- The hammer of an air engraving pen. It carries the needle, and its back closes the air chamber between blows.
- Datum: the front of a rubber ring with the hammer resting on it; positions run forward.
- Ring: 5.5 mm bore, 3 mm cord, held in an undercut. It must be pressed 0.2 mm deep and spread outward, into the undercut.
- Barrel pocket: 10.2 mm across. Air from a 1 mm feed hole must escape round the hammer.
- Needle: carbide, 3 mm across, 3.3 g, rear end at 16.7 mm.
- Spring: inside 5.4 mm, outside 7 mm, rear end at 18 mm, 7.4 to 12.3 N.
- Needle guide: rear end at 30.2 mm. 2.5 mm of free travel is needed.
- Hammer and needle together: about 14 g.
- About 13,000 blows a minute.
- 5,000 a year.

About 10.6 g has to fit in a 10.2 mm pocket, so the mass is a steel disc 9.4 mm across and 18.2 mm thick. It leaves 0.4 mm all round, 12 mm² for air from a feed hole of 0.8 mm².

The back is a shallow cone of 10°, from 6 mm to the rim. It presses the rubber outward into its undercut, so the ring is less likely to follow the hammer.

The needle is silver brazed into a 3.05 mm socket, 11 mm deep. The gap takes the braze, and the solid floor takes the blows. A 5 mm hub centres the spring, and a 4.7 mm boss runs on inside it with more room. The boss ends 2.5 mm short of the guide.

The head is turned from pre-hardened 42CrMo4. Brazing softens it somewhat, but it lands on rubber, so it isn't hardened again. The cone is cut after parting, and the piece is blackened with the needle in place.

The part in OpenSCAD (millimetres):

```openscad
// Needle head. The boss's front end is at z = 0 and z runs to the rear; the brief's datum, the front of the pressed ring, is at z = 27.7.

$fn = 96;
eps = 0.01;

CREST = 0.5;
RELIEF = 1.5;
NOSE_THREAD = 13;
GUIDE_X = 2;
JOINT_X = 44;
SPIGOT_L = NOSE_THREAD + CREST + RELIEF;
POCKET_L = 28.5;
BODY_X = JOINT_X - SPIGOT_L;
CUSHION = [5.5, 3];         // the needle's valve seat, under the spring's preload
CUSHION_SQUEEZE = 0.2;
GUIDE_L = 22.5;
STROKE = 2.5;               // to the guide: about twice the flight at 8 bar, so that steel never strikes steel
NEEDLE_D = 3;
NEEDLE_L = 38;
DISC_D = 9.4;               // the thick disc is the hammer's mass
DISC_L = 18.2;
DISC_EDGE = 0.2;
HUB_D = 5;
HUB_L = 2.5;
BOSS_D = 4.7;
POPPET_D = 6;               // its back is a 10 degree cone, which meets the ring clear of the rim and spreads it into the undercut
POPPET_L = 0.3;
POPPET_SINK = 0.2;
SOCKET_D = NEEDLE_D + 0.05;
HEAD_X = GUIDE_X + GUIDE_L + STROKE;
HEAD_L = BODY_X + POCKET_L - CUSHION[1] + CUSHION_SQUEEZE + POPPET_SINK - HEAD_X;
SOCKET_L = NEEDLE_L - HEAD_X;

// The half section between an outline and the axis.
module section(rows) {
    polygon(concat(
        [[0, rows[0][1]]],
        [for (row = rows) [row[0] / 2, row[1]]],
        [[0, rows[len(rows) - 1][1]]]
    ));
}

DISC_Z = HEAD_L - DISC_L;
HEAD_FRONT = [
    [BOSS_D - 2 * DISC_EDGE, 0],
    [BOSS_D, DISC_EDGE],
    [BOSS_D, DISC_Z - HUB_L - 0.5],
    [HUB_D, DISC_Z - HUB_L],
    [HUB_D, DISC_Z],
    [DISC_D - 2 * DISC_EDGE, DISC_Z],
    [DISC_D, DISC_Z + DISC_EDGE]
];
HEAD_REAR = [
    [DISC_D, HEAD_L - POPPET_L],
    [POPPET_D, HEAD_L]
];

module socket() {
    translate([0, 0, -eps])
        cylinder(d = SOCKET_D, h = SOCKET_L + eps);
}

module head() {
    difference() {
        rotate_extrude()
            section(concat(HEAD_FRONT, HEAD_REAR));
        socket();
    }
}

head();
```
